A plastic cover on a motor is held by two M3 screws over a rubber gasket. Plastic creeps at 90 °C, so each screw needs a hard stop that carries its force straight to the aluminium housing and fixes the gasket's squeeze.

Datum: the face under the screw's washer.
- Cover: 20.3 mm thick here, with a hole 4.3 mm at the datum, slightly wider further in.
- Gasket: 1.3 mm when squeezed.
- Housing: pocket 4.4 mm in diameter and 0.4 mm deep, then the M3 thread.
- Washer: 7 mm outside, sealing on the cover round the stop.

The screw pulls with up to 0.8 kN. The stop is bonded into the cover. 60,000 a year.

The length follows from the stack: 20.3 + 1.3 + 0.4 = 22.0 mm. One end is then flush under the washer and the other stands on metal.

A plain tube does the job. At 4.2 mm outside it enters both the cover's hole and the housing's pocket, and leaves a thin film for the adhesive. A 3.2 mm bore clears the M3 screw and leaves a 0.5 mm wall. The ring's area is π/4 × (4.2² − 3.2²) = 5.8 mm², so 0.8 kN presses it with 138 N/mm². Half-hard C360 brass carries that without yielding and doesn't rust beside a seal.

Drawn tube already has the right diameters, so the lathe only faces and parts it. The length is the one size that matters, because it sets the gasket's squeeze. Tumbling takes off the burrs that would cut the washer's rubber film.

CAD program (build123d, mm):

```python
"""Cap sleeve."""

from build123d import *

GASKET_FITTED = 1.3
CAP_L = 23.2
NOTCH_DEPTH = 2.9
STOP_D = 4.2
STOP_BORE = 3.2
STOP_SEAT = 0.4
STOP_L = CAP_L - NOTCH_DEPTH + GASKET_FITTED + STOP_SEAT


def half_section(*points):
    """Points (diameter, z) of a piece or a cut that is revolved about z."""
    with BuildSketch(Plane.XZ) as section:
        with BuildLine():
            Polyline([(d / 2, z) for d, z in points], close=True)
        make_face()
    return section.sketch


with BuildPart() as sleeve:
    revolve(half_section((STOP_BORE, 0), (STOP_D, 0), (STOP_D, STOP_L), (STOP_BORE, STOP_L)), Axis.Z)

result = sleeve.part
```
